A rotary mower deck needs a flexible screen at its front and rear ends. One design should serve both, 800 pieces a year.

Heights are measured down from the underside of the deck plate. At each end hangs a curved steel wall of 554 mm outside radius, spanning 49.5 degrees either side of the middle. Nine M6 bolts sit 18 mm down at steps of 11.5 degrees, and a steel strip 22 mm high, centred on them, clamps the screen from outside.

The knives cut 114 mm down; the screen should hang about 5 mm lower. In front the wall is only 42 mm deep, and standing grass must get in below it. At the rear the wall has seven ports for clippings, 77 mm wide, from 46 to 80 mm down, centred on the middle seven bolts. Knife tips run at 94 m/s and will throw stones.

The screen must give way to grass and clippings, then fall back. I use 4 mm rubber sheet, cut flat on a steel-rule die and bent round the wall as it is bolted on. It is 112 mm high, from the top edge of the strip to 5 mm below the knives.

Nine 6.6 mm holes lie 11 mm from the top, on the strip's centre line. Eight slits, 2 mm wide and 70 mm high, rise from the lower edge midway between the bolts. Between them hang flaps about 109 mm wide, so each rear port lies behind one flap, which overlaps it by 16 mm on both sides. Grass in front bends one flap without opening its neighbours.

At the front this rubber is all that stands below the wall. At the rear, where the operator stands, it is all that covers the ports. Whether 4 mm stops a stone at both places has to be shown in a thrown-object test.

The model, in CadQuery:

```python
"""Skirt, as bent round the wall. Z = 0 is its top edge, 7 mm below the underside of the deck plate."""

import cadquery as cq

CLEAR = {3: 3.4, 4: 4.5, 5: 5.5, 6: 6.6, 8: 9, 10: 11, 12: 13.5}
DECK_ARC = 560
WALL_R = DECK_ARC - 6
WALL_ANGLE = 49.5
SKIRT_T = 4
SKIRT_H = 112
STRIP_H = 22
SKIRT_BOLT_STEP = 11.5
SKIRT_BOLTS = 9
SKIRT_BOLT_ANGLES = [(k - SKIRT_BOLTS // 2) * SKIRT_BOLT_STEP for k in range(SKIRT_BOLTS)]
SLIT_ANGLES = [a + SKIRT_BOLT_STEP / 2 for a in SKIRT_BOLT_ANGLES[:-1]]
SLIT_W, SLIT_H = 2, 70


def curved_band(r, t, height, angle):
    """A rolled strip about Z, inside radius r, that hangs from z = 0 and is centred on +X."""
    return (
        cq.Workplane("XZ")
        .polyline([(r, 0), (r + t, 0), (r + t, -height), (r, -height)])
        .close()
        .revolve(2 * angle, (0, 0, 0), (0, 1, 0))
        .rotate((0, 0, 0), (0, 0, 1), -angle)
    )


def skirt_layer(r, t, height, angle, hole, drop):
    layer = curved_band(r, t, height, angle)
    bolt = cq.Workplane("YZ", origin=(r, 0, -drop)).circle(hole / 2).extrude(2 * t, both=True)
    for a in SKIRT_BOLT_ANGLES:
        layer = layer.cut(bolt.rotate((0, 0, 0), (0, 0, 1), a))
    return layer


skirt = skirt_layer(WALL_R, SKIRT_T, SKIRT_H, WALL_ANGLE, CLEAR[6], STRIP_H / 2)
slit = cq.Workplane("XY", origin=(WALL_R, 0, -SKIRT_H)).rect(4 * SKIRT_T, SLIT_W).extrude(SLIT_H)
for a in SLIT_ANGLES:
    skirt = skirt.cut(slit.rotate((0, 0, 0), (0, 0, 1), a))

result = skirt
```
